- Magnetic core of a 20/5 A measuring transformer, class 0.5S, 50 Hz.
- Windings round it: 20 turns at 20 A and 80 turns at 5 A. The 80 turns feed 0.48 ohm in all, their own resistance included.
- In a fault it should saturate before the meter sees five times its rated current.
- It lies in a closed ring-shaped capsule: clear room from Ø37.4 to Ø62.6, 30.7 long. A foam cushion at each end takes 0.35 of that length.
- Winding tension stays on the capsule; nothing else may press on the core.
- Coil temperature up to 120 °C.
- 5,000 a year.

The secondary has to make 5 x 0.48 = 2.4 V with 80 turns. A ring of 38 bore, 62 outside and 30 long has 360 mm² of section, about 260 of it metal. That gives 0.52 T. Saturation near 1.25 T then comes at about 2.4 times rated current, inside the limit of five.

For 0.5% error the core may take 2 of the 400 ampere-turns, which over a 157 mm path asks for a relative permeability of about 23,000. Nanocrystalline ribbon reaches that at low flux as well; silicon steel usually doesn't.

The ribbon is wound on a mandrel and left uncut, since an air gap would eat the permeability. The ring keeps 0.3 mm or more from the capsule's walls all round, so only the soft cushions touch it.

CAD program (CadQuery, mm):

```python
"""Core."""

import cadquery as cq

CORE = (38, 62, 30)

bore, outside, length = CORE

result = (
    cq.Workplane("XY")
    .circle(outside / 2)
    .circle(bore / 2)
    .extrude(length / 2, both=True)
)
```
